This ring passes the push of a compression spring to the tail of the latch that holds a wafer pod down on a load port. Up from the tail's lower end, the tail is 7.96 mm thick with a 3.02 mm cross hole at 3.5 mm, and the pull spring, 14.6 mm outside and 10.6 mm inside, ends at 7 mm and pushes down with 11.5 mm x 14 N/mm = 161 N when the pod is clamped. A stainless return spring, 11.8 mm outside and 10.4 mm inside, pushes up at the lower end with at most 7 N; it stands in a cup of 16.5 mm bore that surrounds the ring and turns up to 60° further than the latch, and the yearly need is 400.

The ring must carry 161 N from a spring to a thin shaft inside a narrow cup. I turn it from CuSn12 bronze, because the stainless return spring can rub on its underside as the cup turns on, and bronze does not seize on stainless steel. An outside diameter of 16 mm supports the whole 14.6 mm spring and leaves 0.25 mm all round in the cup. The bore is 8 mm, an easy fit on the tail. At 7 mm long, the ring ends flush with the tail, with its cross hole in the middle. A 3 mm pin is pressed into that hole, which is reamed to 2.98 mm, and passes loosely through the latch. The clamp is drawn with a 16 mm pin, but a standard one may be 0.5 mm over length, and its ends can then scrape the cup. It must be changed for a 14 mm pin, pressed in centrally, so that neither end stands out. This bears on 3 mm of bronze at each side: 161 N / (2 x 3 x 3 mm²) = 8.9 N/mm², which is low for this bronze.

CAD program (CadQuery, mm):

```python
"""Clamp collar. Z = 0 is its middle, 3.5 mm above the lower end of the latch's tail."""

import cadquery as cq

PIN_GRIP = 0.02
LATCH_TAIL_D = 8
CROSS_PIN_D = 3
COLLAR_D, COLLAR_L = 16, 7

cross_hole = (
    cq.Workplane("YZ")
    .circle((CROSS_PIN_D - PIN_GRIP) / 2)
    .extrude(COLLAR_D, both=True)
)

collar = (
    cq.Workplane("XY")
    .circle(COLLAR_D / 2)
    .circle(LATCH_TAIL_D / 2)
    .extrude(COLLAR_L / 2, both=True)
    .cut(cross_hole)
)

result = collar
```
